- Carries a quadcopter's battery drawer below the floor plate. Datum: the plate's underside at the aircraft's centre; tail +y.
- M3 screws come down through 4.2 mm holes in the plate at x ±55, y -78, 0, 78 and 153.
- Drawer: 76 mm wide, 51.2 high, underside at z -56.6, front at y -91. It slides out aft. Two sprung hooks, 26 mm high, catch behind a face at y 158. Foam pads, 4 mm when squeezed, press on its front with 35 N.
- A flanged socket, 36 x 12 x 3 mm, meets the drawer's plug at z -28.8. Its flange spans y -119 to -116, and it must float 0.7 mm. Two 2.2 mm tapping screws hold it, through 3.6 mm holes in the flange at x ±15.
- Its leads rise through a 64 x 18 mm hatch at y -87.5; the metal edge mustn't cut them.
- A thin formed belly encloses all this and needs support: inside about 131 mm wide at the plate, 80 at the keel, 59.8 deep, open at y 158.
- Hard landing: the 1.41 kg drawer pulls down with 318 N. The belly, the box under its keel and up to 0.3 kg of payload, about 0.52 kg together, hang from this part too and add 117 N.
- 150 a year.

Guides, socket and hooks must line up within tenths of a millimetre over 280 mm. Separate brackets would each add an error, so I make one cage. Printed in nylon powder it needs no mould, and its undercuts cost nothing.

Four angle rails, 6 mm wide and 1.2 mm thick, guide the drawer all the way with 0.4 mm of play at each side. Three 4 mm rings hold them and fill the belly's section less 0.2 mm for glue, so the cage also stiffens the skin. Windows in the rings let air past.

At the tail a 3 mm end wall closes the belly and gives the hooks their face. Its opening has a 1.2 mm lead-in. Ahead, a bulkhead takes the pads, and the socket floats between a 2 mm and a 6 mm wall. A collar lines the hatch and stands 1 mm above the plate.

The landing puts (318 + 117) / 8 = 54 N on each screw on average. Their 9 mm bosses are recessed for headed brass inserts, whose heads bear on the plate.

The model, in build123d:

```python
"""Bay frame."""

import functools
import math
from build123d import *

DOWN = (Align.CENTER, Align.CENTER, Align.MAX)
SIDES = (-1, 1)
INSERT_D = 4
INSERT_DEPTH = 6
BOSS_D = 9
INSERT_HEAD_T = 0.6
INSERT_RECESS = 5.9
SMALL_PILOT = 1.7
SMALL_CLEAR = 2.4
ARM_Z, PLATE_T = 222, 1.2
PLATE_Z = ARM_Z - PLATE_T
SHELL_WALL = 1.2
TAIL_Y = 161
RING_YS, FRAME_SCREW_X, TAIL_SCREW_Y = (-78, 0, 78), 55, 153  # the rings of the frame inside the belly
BELLY_SCREWS = [(side * FRAME_SCREW_X, y) for y in (*RING_YS, TAIL_SCREW_Y) for side in SIDES]
HATCH, HATCH_Y, HATCH_CORNER = (64, 18), -87.5, 4  # the battery's lead with its plug and the keel's leads rise through it
PRINT_WALL, GLUE_GAP = 1.6, 0.2
BELLY_ROWS = [(0, 67, -141, 24, 33), (9, 62.5, -137, 17, 27), (23, 57, -132, 12, 18), (46, 51, -126, 9, 12)]
BELLY_EDGE, BELLY_END = 4, 3
KEEL_W, KEEL_FRONT, KEEL_DEPTH, KEEL_CORNER, KEEL_EDGE, KEEL_DRAFT = 82, -116, 61, 12, 2, 3
SILL_H, RING_T, BOSS_H = 3.2, 4, 8
RING_WINDOW = [(41, -12), (55, -12), (47, -40), (41, -40)]  # air passes beside the battery
RAIL, RAIL_T, MOUTH_LEAD = 6, 1.2, 1.2  # an angle along each corner of the battery's bay, and the lead-in at its mouth
BULKHEAD_T, BULKHEAD_DROP, CHEEK_X = 3, 14, 20
LINER_T, LINER_PROUD, LINER_PLAY = 1.2, 1, 0.4  # the collar that lines the plate's hatch
HOLDER_WALLS, HOLDER_H, SOCKET_FLOAT, SOCKET_END_PLAY = (2, 6), 18, 0.7, 0.4  # the battery's socket floats between two walls
PAD_SQUEEZED = 4
PACK_W, PACK_L, PACK_H, PACK_Y = 72, 194, 44, 9
SWELL, CASE_ROOM = 5, 0.8  # free above the pack for its cells to grow, and round it
CASE_WALL = 1.2
CASE_PLAY = 0.4
NOSE_WALL = 2.2
LID_T = 1
CASE_Z = PLATE_Z - KEEL_DEPTH + SHELL_WALL + SILL_H
CASE_W = PACK_W + 2 * (CASE_ROOM + CASE_WALL)
CASE_H = CASE_WALL + PACK_H + SWELL + LID_T
CASE_NOSE = PACK_Y - PACK_L / 2 - CASE_ROOM - NOSE_WALL
PLUG_Z = 192
PLUG_BOSS_L = 8
XT90_W = 21
XT90_H = 10.3
XT90_SHROUD = 12
XT90_FLANGE = (36, 3, 12)
XT90_SCREW = 15
XT90_GAP = 2  # between a mated pair's shroud and shoulder
PLUG_PANEL = CASE_NOSE - PLUG_BOSS_L
SOCKET_Y = PLUG_PANEL - 2 * XT90_FLANGE[1] - XT90_GAP - XT90_SHROUD


@functools.cache
def hull(inset=0, past=4):
    """The solid that lies inset inside the belly's flared tub and keel. z = 0 is the plate's underside; it runs past that, and past the tail."""
    far = TAIL_Y + 30
    with BuildPart() as tub:
        plans = []
        for drop, half, front, corner, lean in BELLY_ROWS:
            lift, flare = inset * (drop == BELLY_ROWS[-1][0]), inset / math.cos(math.radians(lean))
            with BuildSketch(Plane((0, front + flare, lift - drop)), mode=Mode.PRIVATE) as plan:
                RectangleRounded(2 * (half - flare), far - front - flare - drop / 4, corner - flare, align=(Align.CENTER, Align.MIN))
            plans.append(plan.sketch)
        loft(plans)
        fillet(tub.edges().group_by(Axis.Z)[0], BELLY_EDGE - inset)
        extrude(plans[0], amount=past, taper=-BELLY_ROWS[0][-1])
        with BuildSketch(Plane((0, KEEL_FRONT + inset, inset - KEEL_DEPTH))):
            RectangleRounded(KEEL_W - 2 * inset, TAIL_Y + KEEL_CORNER - KEEL_FRONT, KEEL_CORNER - inset, align=(Align.CENTER, Align.MIN))
        extrude(amount=KEEL_DEPTH / 2, taper=-KEEL_DRAFT)
        fillet(tub.edges().group_by(Axis.Z)[0], KEEL_EDGE - inset)
    return tub.part


CASE_FLOOR = CASE_Z - PLATE_Z  # in the belly's coordinates
BAY_W, BAY_H = CASE_W + 2 * CASE_PLAY, CASE_H + CASE_PLAY
BULKHEAD_Y = CASE_NOSE - PAD_SQUEEZED
BELLY_Y = TAIL_Y - BELLY_END
ASTERN, AHEAD = (Align.CENTER, Align.MAX, Align.MAX), (Align.CENTER, Align.MIN, Align.MIN)


def across(y):
    """A plane across the aircraft: its sketches are drawn in x and z, and extrude forward."""
    return Plane.XZ.offset(-y)


# One cage that is screwed to the plate, and to which the belly is bonded: three rings, four rails that guide the battery all the way,
# a bulkhead with the socket's holder, and the tail's end wall, behind which the latches hook
front, middle, plug_z = BULKHEAD_Y - BULKHEAD_T, CASE_FLOOR + BAY_H / 2, PLUG_Z - PLATE_Z
outer_w, outer_h, reach = BAY_W + 2 * RAIL_T, BAY_H + 2 * RAIL_T, BELLY_Y - TAIL_SCREW_Y + BOSS_D / 2
flange_w, flange_t, flange_h = XT90_FLANGE
gate, back = HOLDER_WALLS
with BuildPart() as frame:
    with Locations(*[(0, y) for y in RING_YS]):
        Box(2 * TAIL_Y, RING_T, KEEL_DEPTH, align=DOWN)
    with BuildSketch(across(TAIL_Y)) as windows:
        Polygon(*RING_WINDOW[::-1], align=None)
        fillet(windows.vertices(), 2)
        mirror(about=Plane.YZ)
    extrude(amount=2 * TAIL_Y, mode=Mode.SUBTRACT)
    with Locations(*BELLY_SCREWS):
        Cylinder(BOSS_D / 2, BOSS_H, align=DOWN)
    with Locations((0, BELLY_Y)):  # the tail's screw blocks, and a lip that is bonded into the belly
        Box(2 * TAIL_Y, reach, -CASE_FLOOR - BAY_H, align=ASTERN)
        Box(2 * TAIL_Y, reach / 2, KEEL_DEPTH, align=ASTERN)
    with Locations((0, BELLY_Y, CASE_FLOOR + BAY_H - RAIL)):  # room for the barbs
        Box(2 * (FRAME_SCREW_X - BOSS_D), reach, BAY_H - 2 * RAIL, align=ASTERN, mode=Mode.SUBTRACT)
    with BuildSketch(across(BELLY_Y)):  # rails
        with Locations((0, middle)):
            with GridLocations(outer_w - RAIL, outer_h - RAIL, 2, 2):
                Rectangle(RAIL, RAIL)
    extrude(amount=BELLY_Y - front)
    with Locations((0, front, CASE_FLOOR - RAIL_T)):  # bulkhead, and its walls back to the first ring
        Box(outer_w, RING_YS[0] - front, RAIL_T - CASE_FLOOR, align=AHEAD)
    with Locations((0, BULKHEAD_Y, CASE_FLOOR)):  # the bay, open between the upper rails
        Box(BAY_W, 2 * TAIL_Y, BAY_H, align=AHEAD, mode=Mode.SUBTRACT)
    with Locations((0, RING_YS[0] + RING_T / 2, middle)):
        Box(outer_w - 2 * RAIL, 2 * TAIL_Y, KEEL_DEPTH, align=AHEAD, mode=Mode.SUBTRACT)
    with BuildSketch(across(RING_YS[0] - RING_T / 2)):  # ways for the plug and the leads
        with Locations((0, -LINER_T)):
            Rectangle(2 * CHEEK_X, KEEL_DEPTH, align=(Align.CENTER, Align.MAX))
            Rectangle(outer_w - 2 * RAIL, BULKHEAD_DROP - LINER_T, align=(Align.CENTER, Align.MAX))
    extrude(amount=RING_YS[0] - front, mode=Mode.SUBTRACT)
    with BuildSketch(Plane.XY.offset(plug_z - HOLDER_H / 2)):  # the socket's holder, on two cheeks
        with Locations((0, SOCKET_Y - back)):
            Rectangle(2 * (CHEEK_X + PRINT_WALL), front - SOCKET_Y + back, align=(Align.CENTER, Align.MIN))
        with Locations((0, SOCKET_Y + flange_t + SOCKET_END_PLAY + gate)):
            Rectangle(2 * CHEEK_X, TAIL_Y, align=(Align.CENTER, Align.MIN), mode=Mode.SUBTRACT)
    extrude(amount=HOLDER_H)
    for wide, high, start, deep in ((flange_w, flange_h, SOCKET_Y, flange_t + SOCKET_END_PLAY), (XT90_W, XT90_H, SOCKET_Y - back, front - SOCKET_Y)):
        with Locations((0, start, plug_z - high / 2 - SOCKET_FLOAT)):
            Box(wide + 2 * SOCKET_FLOAT, deep, HOLDER_H, align=AHEAD, mode=Mode.SUBTRACT)
    for d, way in ((SMALL_PILOT, 1), (SMALL_CLEAR, -1)):
        with BuildSketch(across(SOCKET_Y)):
            with Locations(*[(side * XT90_SCREW, plug_z) for side in SIDES]):
                Circle(d / 2)
        extrude(amount=way * back, mode=Mode.SUBTRACT)
    add(hull(SHELL_WALL + GLUE_GAP), mode=Mode.INTERSECT)
    for inset, start, mode in ((LINER_PLAY, 0, Mode.ADD), (LINER_PLAY + LINER_T, CASE_FLOOR + BAY_H, Mode.SUBTRACT)):  # collar in the hatch
        with BuildSketch(Plane((0, HATCH_Y, start))):
            RectangleRounded(HATCH[0] - 2 * inset, HATCH[1] - 2 * inset, HATCH_CORNER - inset)
        extrude(amount=PLATE_T + LINER_PROUD - start, mode=mode)
    with BuildPart():  # end wall
        with Locations((0, TAIL_Y)):
            Box(2 * TAIL_Y, BELLY_END, KEEL_DEPTH, align=ASTERN)
        add(hull(), mode=Mode.INTERSECT)
        with Locations((0, BELLY_Y, CASE_FLOOR)):
            Box(BAY_W, BELLY_END, BAY_H, align=AHEAD, mode=Mode.SUBTRACT)
    chamfer(frame.faces().filter_by(Plane.XZ).sort_by(Axis.Y)[-1].inner_wires()[0].edges(), MOUTH_LEAD)
    with Locations(*BELLY_SCREWS):
        Cylinder(INSERT_D / 2, INSERT_DEPTH, align=DOWN, mode=Mode.SUBTRACT)
        Cylinder(INSERT_RECESS / 2, INSERT_HEAD_T, align=DOWN, mode=Mode.SUBTRACT)

result = frame.part
```
